Two posts keep a robot's lift frame upright over 60 mm of stroke. Heights are measured down from the frame's underside when lowered. The frame has a seat there, 30 mm across and 5 deep, with a 17.5 mm hole through to the top. A fixed plain bush of 30 mm bore lies at 12 to 28 mm, in a bridge whose underside is at 29. Below that the post must also work two inductive switches of 4 mm range, at 45 and 111, whose faces stand 23 mm from its axis. They must see the raised and the lowered end of the stroke. The post goes in from below, through a 46 mm opening in the floor plate. Hard stops and the leaning links put about 1.3 kN sideways on each post. Yearly need: 600.

The shank is 29.9 mm, which leaves 0.1 of play in the bush. With the frame raised, 1.3 kN acts about 80 mm from the bush and bends the post to roughly 40 MPa, so stiffness and wear matter more than strength. I turn it from 42CrMo4, induction harden it and grind it.

Below the shank sits a head, 42 across and 6 thick. It passes the switches at 2 mm, well within their range, while the shank stays 8 mm away and goes unseen. Its lower edge is level with the lower switch when lowered, and its upper edge reaches the other when raised. The head still fits through the 46 mm opening.

An M16 thread, 24 deep, takes a screw from above that pulls the post into its seat. A 22 mm hexagon under the head lets a socket hold it from below.

The model, in CadQuery:

```python
"""Guide post. It takes the side loads of the lift frame; its head works the limit switches, and a socket holds it by the hexagon.

Drawn down from its top end, which lies 5 above the frame's underside. PLATE_Z (that underside), GUIDE_TOP, BRIDGE_Z and POST_Z are heights above the floor, with the frame lowered."""

import math

import cadquery as cq

RELIEF = 2
PITCH = {3: 0.5, 4: 0.7, 5: 0.8, 6: 1, 8: 1.25, 10: 1.5, 16: 2}
STROKE = 60
GUIDE_D = 30
GUIDE_PLAY = 0.1
GUIDE_SEAT = 5
BRIDGE_T = 15
POST_HEAD_D = 42
POST_HEAD_T = 6
POST_HEXAGON = (22, 8)
PAD_T = 12
BUSH_FLANGE_T = 2
PLATE_Z = 208
GUIDE_TOP = PLATE_Z - PAD_T - BUSH_FLANGE_T
BRIDGE_Z = GUIDE_TOP - BRIDGE_T
POST_Z = BRIDGE_Z - STROKE - 16  # the top of a post's head; the upper switch has room under the bridge


def blind_threads(body, places, size, depth):
    """Tapped holes that go down from the places, drilled three pitches deeper."""
    drill = round(size - PITCH[size], 1)
    return body.faces(">Z").workplane().pushPoints(places).cboreHole(drill, size, depth, depth + 3 * PITCH[size])


POST_L, POST_THREAD = PLATE_Z + GUIDE_SEAT - POST_Z, 24

shank, head = (GUIDE_D - GUIDE_PLAY) / 2, POST_HEAD_D / 2
post = (
    cq.Workplane("XZ")
    .moveTo(0, 0)
    .lineTo(shank - 0.5, 0)
    .lineTo(shank, -0.5)
    .lineTo(shank, RELIEF - POST_L)
    .threePointArc((shank - RELIEF / 2, RELIEF / 2 - POST_L), (shank, -POST_L))  # relief groove
    .lineTo(head, -POST_L)
    .lineTo(head, -POST_L - POST_HEAD_T)
    .lineTo(0, -POST_L - POST_HEAD_T)
    .close()
    .revolve(360, (0, 0), (0, 1))
)
hexagon = (
    cq.Workplane("XY")
    .workplane(offset=-POST_L - POST_HEAD_T)
    .polygon(6, POST_HEXAGON[0] / math.cos(math.pi / 6))
    .extrude(-POST_HEXAGON[1])
)

result = blind_threads(post.union(hexagon), [(0, 0)], 16, POST_THREAD)
```
